- Insulates one side of a motor coil from the iron and from the coil of the next phase. Two are used per tooth, 1.2 million a year.
- Tooth: 2.6 mm wide, stack 34 mm long. Measured along its centre line from the motor axis, the slot runs from 10.7 to 15.2 mm.
- The middle of the slot lies 15° from the tooth's centre line; the next tooth's liner reaches the same line from the other side.
- Insulating caps carry the tooth's outline on past both ends of the stack, by 2 mm.
- The coil, 82 turns of 0.25 mm wire, is wound with the liner already in place, so the slot side must stay open until then.
- Test voltage 1500 V to iron; winding up to 120 °C.

Slot room is scarce, so the insulation must be thin and still have no gap at a corner. Polyester film of 0.125 mm does this and stands 130 °C. It is cut on a steel-rule die and folded hot into a channel with 0.15 mm inside corners.

- Length is 37 mm. The film stands 1.5 mm out of the stack at each end and laps the caps, so wire cannot reach the edge of the iron.
- The channel lines the shoe, tooth flank and yoke. Two flaps stand open during winding and are then laid over the coil.
- The long flap covers the whole slot side, from yoke to shoe. The short one lies under it with a 1.6 mm lap, which closes the seam.
- With the next tooth's liner, at least two films part neighbouring coils.

The model, in CadQuery:

```python
"""Slot liner. A film that stands out of the stack at both ends. Its flaps stand open for winding and then lap over the coil, which they part from the iron and the next phase."""

from math import cos, radians, tan
import cadquery as cq

TEETH = 12
STACK = 34
TOOTH_W = 2.6
YOKE_X = 15.2
SHOE_X = 10.7
LINER_T, LINER_R, LINER_OVER, LINER_LAP, LINER_AIR = 0.125, 0.15, 1.5, 1.6, 0.01


def rounded(corners):
    """A sketch from (x, y, radius) corners."""
    points = [corner[:2] for corner in corners]
    sketch = cq.Sketch().polygon(points + points[:1])
    for x, y, radius in corners:
        if radius:
            sketch = sketch.reset().vertices(cq.selectors.NearestToPointSelector((x, y, 0))).fillet(radius)
    return sketch.reset()


def slot_side(x, films, gaps=1):
    """The point at x that lies so many films and air gaps short of the slot's middle."""
    seam = radians(180 / TEETH)
    return x, x * tan(seam) - (films * LINER_T + gaps * LINER_AIR) / cos(seam)


def liner_path(inside):
    """A face of the film, from the short flap's end over shoe, tooth and yoke to the long flap's end."""
    t = LINER_T * inside
    return [slot_side(SHOE_X + LINER_LAP, 1 + inside, 2), slot_side(SHOE_X + t, 1 + inside, 2), (SHOE_X + t, TOOTH_W / 2 + t),
            (YOKE_X - t, TOOTH_W / 2 + t), slot_side(YOKE_X - t, inside), slot_side(SHOE_X, inside)]


outer, inner = [[(*corner, radius if 0 < k < 5 else 0) for k, corner in enumerate(liner_path(inside))] for inside, radius in ((0, LINER_R + LINER_T), (1, LINER_R))]
liner = cq.Workplane("XY").placeSketch(rounded(outer + inner[::-1])).extrude(STACK / 2 + LINER_OVER, both=True)

result = liner
```
